This is the moving part of a 24 V pilot valve: it shuts an air nozzle at rest and, when the coil pulls it back 0.25 mm, shuts a vent in the fixed core instead. Measured from the nozzle's 0.65 mm tip, the core's flat face lies at 16.70 mm with a vent tip standing 0.1 mm proud of it, and the coil's 5 mm guide bore begins at 3.8 mm; in front of that is a 7 mm round room. Both tips close on rubber pads 1.6 mm across and 0.8 mm thick, which this part carries and the nozzle dents by 0.05 mm, while a spring of 5.9 mm outside and 5.3 mm inside diameter pushes it forward from the end of the guide with 0.30 N; air of up to 7 bar must pass along it to the core's 0.5 mm vent, and the yearly need is 140,000.

Length matters most, because the magnet works across only 0.25 mm. From the nozzle's tip it is 16.70 + 0.05 − 0.25 = 16.5 mm. The pads are bonded into a recess in each end, and the ends are then ground, so rubber and steel are flush and the length is true. When the steel meets the core, the vent tip sinks 0.1 mm into the rear pad and seals.

The part is turned from 430 stainless, which is magnetic and resists rust; the coil would hardly draw 304.

The body is 4.8 mm across, which leaves 0.1 mm all round in the guide. That ring has π/4 × (5² − 4.8²) = 1.5 mm², against 0.2 mm² in the vent, so the air needs no flutes.

A front rim, 6.4 mm across and 0.5 mm thick, carries the 5.9 mm spring and clears the room's wall by 0.3 mm.

The part in FreeCAD (millimetres):

```python
"""Plunger. z runs from its front face toward the core; at rest the nozzle's tip lies at z = 0.05."""

import FreeCAD as App
import Part
from FreeCAD import Vector

CLOSURE_D = 1.6
CLOSURE_T = 0.8
PLUNGER_D, PLUNGER_L, PLUNGER_RIM, PLUNGER_LIP = 4.8, 16.5, 6.4, 0.5  # pilot air leaves round it


def turned(*steps):
    """A solid round z from (diameter, from, to) steps."""
    pieces = [Part.makeCylinder(d / 2, end - start, Vector(0, 0, start)) for d, start, end in steps]
    return pieces[0].multiFuse(pieces[1:]).removeSplitter()


plunger = turned((PLUNGER_RIM, 0, PLUNGER_LIP), (PLUNGER_D, 0, PLUNGER_L))
for z in (0, PLUNGER_L - CLOSURE_T):
    plunger = plunger.cut(Part.makeCylinder(CLOSURE_D / 2, CLOSURE_T, Vector(0, 0, z)))

result = plunger
Part.show(result)
```
